- Guides the upright stem of a robotic mower's front caster, which swivels without end and drops 10 mm when the mower is lifted.
- Datum: the case's underside, z upward, on the swivel axis.
- Case: a closed bore 51 mm deep, 16.9 mm wide at its mouth and narrowing by 0.6° a side; screw bosses at x ±34 for 3.5 mm thread-forming screws.
- Stem: 7.9 mm, running in two bought bushes, 8 mm inside and 10 mm outside, 9 mm long under a 1 mm flange.
- The fork's hub bears at z −4. When the stem has dropped, its retaining ring stops at z 33.
- Load: 78 N level at the wheel's axle, z −50.
- Mud, water and grit.
- 30,000 a year.

The side load tips the stem, so I set the bushes as far apart as the fork and the retaining ring allow: one at each end of a barrel from z −3 to z 32. Their middles are 26 mm apart. The lower one then carries 78 × 77.5 / 26 = 232 N, about 3 MPa on its bore.

The barrel is 16.7 mm across at the flange, tapers with the case's bore and fills it with 0.1 mm to spare on each side, so the case helps to support it. A 3 mm lozenge flange, 78 mm long, takes the two screws in 3.9 mm holes.

The bush seats are 9.92 mm, for a press fit, and the bore between them narrows to about 9 mm. Two mould halves, parted under the flange, form one seat each, so neither seat suffers from the draft of a long core.

PBT with 30% glass is stiff and takes up little water. The seats therefore keep their size in wet grass, where nylon would swell.

The model, in build123d:

```python
"""Caster housing. The origin lies on the ground under the swivel, so the case's underside, the brief's datum, is at z 85."""

import math
from build123d import *

LEAST_DRAFT = 0.6
SIDES = (1, -1)
CLEAR = {2.9: 3.2, 3.5: 3.9, 4.2: 4.6}
NOSE_Z = 85
BARREL_Z = (82, 117)
BARREL_D = 16.7
CASTER_SCREW_X = 34


def tan(degrees):
    return math.tan(math.radians(degrees))


def paired(*spots):
    """Each spot and its twin on the other side."""
    return [(side * x, *rest) for x, *rest in spots for side in SIDES]


def both(half):
    """A symmetric outline from its +x half."""
    return [*half, *((-x, *rest) for x, *rest in reversed(half) if x)]


def outline(corners, z=0, grow=0, least=0.3):
    """A closed wire through corners (x, y, radius) at height z, moved outward by grow; no radius shrinks below least."""
    spots = [Vector(c[0], c[1], z) for c in corners]
    sense = math.copysign(1, sum(a.cross(b).Z for a, b in zip(spots, spots[1:] + spots[:1])))
    turns = []
    for k, here in enumerate(spots):
        come, go = (here - spots[k - 1]).normalized(), (spots[(k + 1) % len(spots)] - here).normalized()
        angle = math.atan2(come.cross(go).Z, come.dot(go))
        here += Vector((come + go).Y, -(come + go).X) * (sense * grow / (1 + come.dot(go)))
        r = corners[k][2] if len(corners[k]) > 2 else 0
        r = r and max(r + grow * sense * math.copysign(1, angle), least)
        cut = r * abs(math.tan(angle / 2))
        turns.append((here - come * cut, r and here + (go - come).normalized() * (r / math.cos(angle / 2) - r), here + go * cut))
    edges = []
    for (a, middle, b), (onward, _, _) in zip(turns, turns[1:] + turns[:1]):
        edges += [Edge.make_three_point_arc(a, middle, b)] if (a - b).length > 1e-6 else []
        edges.append(Edge.make_line(b, onward))
    return Wire(edges)


def side_face(a, b):
    """The face between two edges: a plane or a cone where they allow it."""
    if a.geom_type == GeomType.LINE and (a % 0).cross(b % 0).length < 1e-9:
        return Face(Wire.make_polygon([a @ 0, a @ 1, b @ 1, b @ 0]))
    if a.geom_type == GeomType.CIRCLE and (a.arc_center - b.arc_center).cross(a.normal()).length < 1e-7:
        return Face.revolve(Edge.make_line(a @ 0, b @ 0), math.degrees(a.length / a.radius), Axis(a.arc_center, a.normal()))
    return Face.make_surface_from_curves(a, b)


def stepped(corners, levels, plane=Plane.XY, least=0.3):
    """A solid through one outline at several (z, grow)."""
    wires = [outline(corners, z, grow, least) for z, grow in levels]
    sides = [side_face(a, b) for low, high in zip(wires, wires[1:]) for a, b in zip(low.edges(), high.edges())]
    return plane * Solid(Shell([Face(wires[0]), *sides, Face(wires[-1])])).fix()


def block(corners, z0, z1, draft=1, grow=0, plane=Plane.XY):
    """The outline at z0, drawn to z1 and narrowing by the draft."""
    if not draft:
        return plane * Solid.extrude(Face(outline(corners, z0, grow)), (0, 0, z1 - z0))
    return stepped(corners, [(z0, grow), (z1, grow - abs(z1 - z0) * tan(draft))], plane)


def turned(profile, at=(0, 0), plane=Plane.XY):
    """A profile of (radius, z, corner radius) revolved about z through at."""
    return plane * (Pos(*at) * Solid.revolve(Face(Plane.XZ * outline(profile)), 360, Axis.Z))


def post(at, d, z0, z1, draft=1, plane=Plane.XY):
    """A pin or boss of diameter d at z0 that narrows toward z1."""
    return turned([(0, z0), (d / 2, z0), (d / 2 - abs(z1 - z0) * tan(draft), z1), (0, z1)], at, plane)


(low, top), x, seat = BARREL_Z, CASTER_SCREW_X, 4.96
with BuildPart() as housing:
    add([block(both([(0, -14, 20), (x + 5, -5, 5), (x + 5, 5, 5), (0, 14, 20)]), low, NOSE_Z, 0), post((0, 0), BARREL_D, NOSE_Z, top, LEAST_DRAFT)])
    add(turned([(0, low), (seat + 0.2, low), (seat, low + 3), (seat, low + 9), (4.6, low + 10), (4.5, (low + top) / 2), (4.6, top - 10), (seat, top - 9), (seat, top - 3), (seat + 0.2, top), (0, top)]), mode=Mode.SUBTRACT)
    add([post(at, CLEAR[3.5], low - 1, top, 0) for at in paired((x, 0))], mode=Mode.SUBTRACT)

result = housing.part
```
